Needed 30,000 times a year, this pinion is the upper half of a double gear in a hobby servo and turns in grease on a fixed, hardened 1.585 mm pin. From its lower end, which runs on a fixed face, a brass wheel's hub occupies the first 2 mm and must drive it with 0.14 N m; from 2.4 to 4.4 mm it meshes with a steel wheel of 48 HRC (35 teeth, module 0.4, 20°, shift -0.05) 9.15 mm away at 3.5:1, pushing its teeth with 60 N at stall. A fixed seat lies at 4.6 mm, and the factory can grind no bore under 3 mm.

A ratio of 3.5 against 35 teeth means ten. A shift of +0.45 avoids undercut and opens the centres to 9.15 mm.

The flanks see √(32.5 N/mm x 113,000 MPa / (π x 0.60 mm)) ≈ 1,400 MPa at stall. The pinion is therefore 42CrMo4, turned, reamed and hobbed, then hardened to 54 HRC, above the wheel, because each of its teeth meshes 3.5 times as often. Its 1.6 mm bore can't be ground afterwards, so it is lapped. It leaves 0.015 mm of play on the pin and 0.88 mm of steel under the roots.

The teeth run the whole 4.4 mm. Over the first 2 mm they are turned down from 5.08 to 4.1 mm, which leaves a shoulder for the hub and lets it drive the pinion by the tooth flanks. The top stays 0.2 mm below the seat as end play.

The part in CadQuery (millimetres):

```python
"""Second pinion."""

import math
import cadquery as cq

UPPER_SEAM = 23.5
LEAD_IN = 0.3
MESH_3 = (0.4, 20, (10, 0.45), (35, -0.05))  # pinion and wheel: teeth and profile shift; the shifts open the centres from 9 to 9.15
BACKLASH = 0.02  # off each tooth
BORE_D = 1.6
BREAK = 0.1
SEAT_PROUD = 0.2
WHEEL_1_W, PINION_1_W = 1, 2
BELL_DEPTH = 3.9
WHEEL_3_W, PINION_3_W = 2, 4.65
STUB_2 = (3.7, 4.1, 2)
WHEEL_GAP = 0.35  # between wheels that overlap; more than the end play
GEAR_1_Z = UPPER_SEAM + SEAT_PROUD
GEAR_2_Z = GEAR_1_Z + WHEEL_1_W + WHEEL_GAP
GEAR_3_Z = GEAR_1_Z + WHEEL_1_W + PINION_1_W
GEAR_TOP_Z = GEAR_3_Z + PINION_3_W + WHEEL_3_W
TOWER_TOP_Z = GEAR_2_Z + BELL_DEPTH
PINION_2_W = GEAR_TOP_Z - TOWER_TOP_Z - STUB_2[2]


def pinion(mesh):
    return *mesh[:2], *mesh[2]


def tip_d(gear):
    """The pinions are topped, so that their teeth keep a land."""
    module, _, teeth, shift = gear
    return module * (teeth + 2 + 2 * shift - (0.2 if shift > 0 else 0))


def polar(radius, angle):
    return radius * math.cos(angle), radius * math.sin(angle)


def half_tooth(gear, r):
    """The angle from the middle of an involute tooth to its flank, at radius r."""
    module, angle, teeth, shift = gear
    alpha = math.radians(angle)
    thickness = module * (math.pi / 2 + 2 * shift * math.tan(alpha)) - BACKLASH
    roll = math.acos(min(module * teeth / 2 * math.cos(alpha) / r, 1))
    return thickness / (module * teeth) + math.tan(alpha) - alpha - math.tan(roll) + roll


def toothed(gear):
    """The outline of involute teeth, with one tooth on +x."""
    module, _, teeth, shift = gear
    r_tip, r_root = tip_d(gear) / 2, module * (teeth - 2.5 + 2 * shift) / 2
    pitch, r_flank, foot = 2 * math.pi / teeth, r_root + 0.4 * module, half_tooth(gear, r_root)
    toe = min(foot + 0.35 * module / r_root, foot + 0.8 * (pitch / 2 - foot))
    radii = [r_flank + (r_tip - r_flank) * k / 4 for k in range(5)]

    outline = cq.Workplane("XY").moveTo(*polar(r_root, -toe))
    for k in range(teeth):
        middle = k * pitch
        root_1, root_2 = ([polar(r_root, middle + side * a) for a in (toe, foot)] for side in (-1, 1))
        flank_1, flank_2 = ([polar(r, middle + side * half_tooth(gear, r)) for r in radii] for side in (-1, 1))
        outline = (
            outline.bezier([*root_1, flank_1[0]])
            .spline(flank_1)
            .threePointArc(polar(r_tip, middle), flank_2[-1])
            .spline(flank_2[::-1])
            .bezier([flank_2[0], *root_2[::-1]])
            .threePointArc(polar(r_root, middle + pitch / 2), polar(r_root, middle + pitch - toe))
        )
    return outline.close()


def turned(points):
    """Something round about the z axis, from half of its section: (radius, z)."""
    return cq.Workplane("XZ").polyline(points).close().revolve(360, (0, 0, 0), (0, 1, 0))


def bore(d, length, z=0, mouth=BREAK):
    """A through bore with both mouths broken."""
    r, top = d / 2, z + length
    return turned([(0, z), (r + mouth, z), (r, z + mouth), (r, top - mouth), (r + mouth, top), (0, top)])


mesh = MESH_3
width = PINION_2_W
stub = STUB_2

stub_r, stub_l, outside = stub[1] / 2, stub[2], tip_d(pinion(mesh))
result = (
    toothed(pinion(mesh))
    .extrude(stub_l + width)
    .cut(turned([(stub_r - LEAD_IN, 0), (outside, 0), (outside, stub_l), (stub_r, stub_l), (stub_r, LEAD_IN)]))
    .cut(bore(BORE_D, stub_l + width))
)
```
